- Closes the outer side of a drive wheel on a rental warehouse vehicle, and keeps dirt off the wheel's fixing screws.
- Datum: the wheel's seat, a flat face of 104 mm, z outward.
- Twelve M3 threads, 8 deep, on an 88 mm circle in that seat.
- The tyre's edge stands 3 mm above the seat. Its opening grows from 104 to 104.5 mm.
- The wheel's own screw heads come to 1 mm below the seat, within a 50 mm circle. There are six, each 10 mm across and in line with an M3 thread, in a recess 56 mm across and 7 mm deep.
- Nothing may stand out beyond the tyre's edge, since the wheel passes close to rack legs.
- Carries no drive load, only kicks and scrapes.
- Comes off with a hand key whenever a tyre is changed.
- 1,200 a year.

This is a flat cover that gets scraped and is taken off often. I laser-cut it from 2.5 mm 5052 sheet and powder coat it. Bare 3 mm sheet would end flush with the tyre's edge, but a coat of about 0.07 mm on each face would bring it 0.14 mm beyond, where a rack leg can catch it. The 2.5 mm sheet with its coat lies 0.36 mm below the edge.

The disc is 103.5 mm across. That leaves 0.25 mm all round at the seat, or 0.18 mm once it is coated, so it drops in without prying against the tyre.

The twelve M3 screws are countersunk. The heads need about 1.7 mm of depth, which leaves 0.8 mm of sheet below them. A 10 mm screw then reaches 7.4 mm into the 8 mm thread. The underside is flat, since the wheel's own screw heads stay below the seat.

Two holes of 4 mm lie 20 mm apart about the centre. They give a hook a hold, since the sunk disc has no edge to grip. The disc can go on in twelve positions. In half of them, holes 35 mm apart would open right over two of the wheel's screw heads, and a hook would have only 1 mm of room. At 20 mm apart they clear the heads by 3 mm in every position, and a hook has 7 mm of room. A 12 mm patch of adhesive tape behind each hole keeps the dirt out. The hook pierces it, and each tyre change takes new patches.

CAD program (CadQuery, mm):

```python
"""Hub disc."""

import cadquery as cq

LEAD_IN = 0.5

M3_CLEAR, M3_SUNK = 3.4, 6.72

# With its coat the disc stays below the tyre's edge, and its holes clear the wheel's screw heads in all twelve positions
DISC_D, DISC_T, DISC_SCREW_CIRCLE, DISC_HOLE_D, DISC_HOLE_PITCH = 104, 2.5, 88, 4, 20

result = (
    cq.Workplane("XY")
    .circle((DISC_D - LEAD_IN) / 2)
    .extrude(DISC_T)
    .faces(">Z")
    .workplane()
    .polarArray(DISC_SCREW_CIRCLE / 2, 0, 360, 12)
    .cskHole(M3_CLEAR, M3_SUNK, 90)
    .faces(">Z")
    .workplane()
    .rarray(DISC_HOLE_PITCH, 1, 2, 1)
    .hole(DISC_HOLE_D)  # each is closed from behind by a 12 mm patch of tape, not drawn
)
```
